An MPO fibre plug has to click into our module and stay there; this part does the holding. Sizes in mm, x back from the module's mouth, y and z from the port's axis.

The plug has ridges 9.54 wide in front of a neck 8.44 wide, to be caught at x=3.2. Once it is home, its outer sleeve, 10.85 wide inside, slides over whatever holds it, back to x=4.1. Pulling the sleeve off must free the plug.

The part sits on a metal socket with a bore 9.7 wide. The socket's flange, x=11.9–13.1, has windows at |y|=4.8–6.25, |z|<1.6. Behind the flange a barrel 8.6x4.6 runs back, and a pad fills the space above z=1.6. A gasket, 11.2x6.8, presses on the rear at x=14.5. The case leaves 12.8 of width there.

The plug's spring pulls forward with 11.8 N. Near live electronics, 0 to 70 °C; 200,000 a year.

Two springy arms on a yoke do this in one moulding. I choose glass-filled PBT of V-0 grade, for stiffness and for the electronics nearby.

The hooks stand 8.5 mm apart, so each arm bends 0.52 mm to let the 9.54 mm ridges pass. Over 9.9 mm of free length and a 1.25 mm root, that strains it by 1.5 x 1.25 x 0.52 / 9.9² = 1%.

The arms' backs span 10.8 mm at the tips, 0.05 mm less than the inside of the sleeve, so the sleeve locks them. The catch faces slope, and the plug can ride out once the sleeve is drawn back. Chamfered tips lead the sleeve on.

Each arm carries 5.9 N, about 0.6 mm off the middle of its 0.55 x 3 mm tip: 3.6 MPa in tension and about 24 MPa in bending. The yoke is open at the top, round the socket's pad, and rests on the back of the flange.

CAD program (CadQuery, mm):

```python
"""Port latch. Its origin is on the port's axis. The hooks fall into the MPO plug's neck of 8.44, behind its ridge of 9.54."""

import cadquery as cq

PLAY = 0.1
CATCH_X, HOOK_GAP, HOOK_TIP = 3.2, 8.5, 1.6
HOOK_BACKS, SLEEVE_END = 10.8, 4.1  # the plug's sleeve, 10.85 inside, slides over the hooks and locks them
BORE_WIDTH = 9.7
FERRULE_X = CATCH_X + 8.3
MT_LENGTH = 4
FLANGE_X = FERRULE_X + 0.4
FLANGE_T = 1.2
BARREL = (8.6, 4.6)
BARREL_R = 0.6
YOKE_X, YOKE, CLAW_WIDTH = FLANGE_X + FLANGE_T, (12.2, 6.8), 3
KEEPER_X = FERRULE_X + MT_LENGTH
KEEPER_T = 0.2
BULKHEAD_X = KEEPER_X + KEEPER_T
GASKET_T = 1.5
GASKET_X = BULKHEAD_X - 0.8 * GASKET_T

inner, outer, hook, back = BORE_WIDTH / 2, YOKE[0] / 2, HOOK_GAP / 2, HOOK_BACKS / 2
claws = (
    cq.Workplane("XY")
    .polyline([
        (GASKET_X, inner), (GASKET_X, outer), (YOKE_X, outer), (SLEEVE_END + 2.7, outer - 0.15), (SLEEVE_END, back), (HOOK_TIP + 0.6, back), (HOOK_TIP, back - 0.25),
        (HOOK_TIP, inner), (CATCH_X - 0.7, hook), (CATCH_X - 0.2, hook), (CATCH_X + 0.2, inner),
    ])
    .close()
    .extrude(CLAW_WIDTH / 2, both=True)
    .mirror("XZ", union=True)
)
barrel = (
    cq.Workplane("YZ", origin=(YOKE_X, 0, 0))
    .rect(BARREL[0] + PLAY, BARREL[1] + PLAY)
    .extrude(GASKET_X - YOKE_X)
    .edges("|X")
    .fillet(BARREL_R)
)
yoke = (
    cq.Workplane("YZ", origin=(YOKE_X, 0, 0))
    .center(0, (CLAW_WIDTH - YOKE[1]) / 4)
    .rect(YOKE[0], (YOKE[1] + CLAW_WIDTH) / 2)
    .extrude(GASKET_X - YOKE_X)
    .edges("|X and <Z")
    .chamfer(0.6)
    .cut(barrel)
)

result = claws.union(yoke)
```
